- Closes one end of a slider's channel and carries the screw that sets the slider's rest position.
- Datum: the channel's floor, at the slider's rear face; y across, z up.
- Body end face: y -24 to 8, z -27 to 21, with two M4 threads 9 deep at (-19, -14) and (3, -14), for screws 16 long.
- The slider's end, 16 wide and 18 high, rests 6 inside that face.
- A stop screw M5 x 25 meets it at (-8, 9). It must be set from outside and locked by a nut.
- A hardened plate on the body's top, from z 21.08 up, stays removable.
- Load: a 16 mm cylinder at 0.6 MPa pushes the slider home with 120 N, up to 60 times a minute.
- Indoors, dry. 400 a year.

The stop screw pushes at z 9 but the plate is held at z -14, so it works as a short lever. The moment at the screws is 120 N x 23 mm = 2,760 N mm. At 8 mm thick, the section left between their holes is 23 x 8 mm, or 245 mm³, which gives 11 MPa. Aluminium 6061 carries that for good.

The plate reaches 6 mm below the screws, to z -20, and pries against the body there. Each M4 then sees about 120 x 29 / 6 / 2 = 290 N, a light load for it.

The same 8 mm gives the M5 stop screw 1.6 diameters of thread. The screw stands 6 mm into the channel to meet the slider and still has 11 mm outside for nut and key.

The plate is as wide as the body, 32 mm, and ends at z 21, just under the hardened plate. It is milled from flat bar with all holes from one side. Its four corners have 1 mm chamfers, and it is tumbled and anodised.

The part in FreeCAD (millimetres):

```python
"""Stop plate."""

import FreeCAD as App
import Part
from FreeCAD import Vector

CLEAR = {2: 2.4, 3: 3.4, 4: 4.5, 5: 5.5}  # ISO 273 medium
SLIDER_W = 16
SLIDER_H = 18
BLADE_T = 3
BODY_WALL = 8
BODY_Y = (-SLIDER_W - BODY_WALL, BODY_WALL)
END_T, END_DROP, END_SCREWS = 8, 20, [(y, -14) for y in (-SLIDER_W - 3, 3)]


def block(x, y, z):
    """A box between limits."""
    return Part.makeBox(x[1] - x[0], y[1] - y[0], z[1] - z[0], Vector(x[0], y[0], z[0]))


def drill(shape, places, d, depth):
    """Holes into the faces that the places stand on."""
    for place in places:
        shape = shape.cut(Part.makeCylinder(d / 2, depth, Vector(*place), Vector(0, 0, -1)))
    return shape


def end_blank(top):
    """An end plate: x across the body from the slider's rear face, y up from the channel's floor."""
    plate = block(BODY_Y, (-END_DROP, top), (0, END_T))
    upright = [e for e in plate.Edges if e.BoundBox.ZLength > END_T / 2]
    plate = plate.makeChamfer(1, upright)
    return drill(plate, [(y, z, END_T) for y, z in END_SCREWS], CLEAR[4], END_T)


plate = end_blank(SLIDER_H + BLADE_T)
plate = drill(plate, [(-SLIDER_W / 2, SLIDER_H / 2, END_T)], 5, END_T)

result = plate
Part.show(result)
```
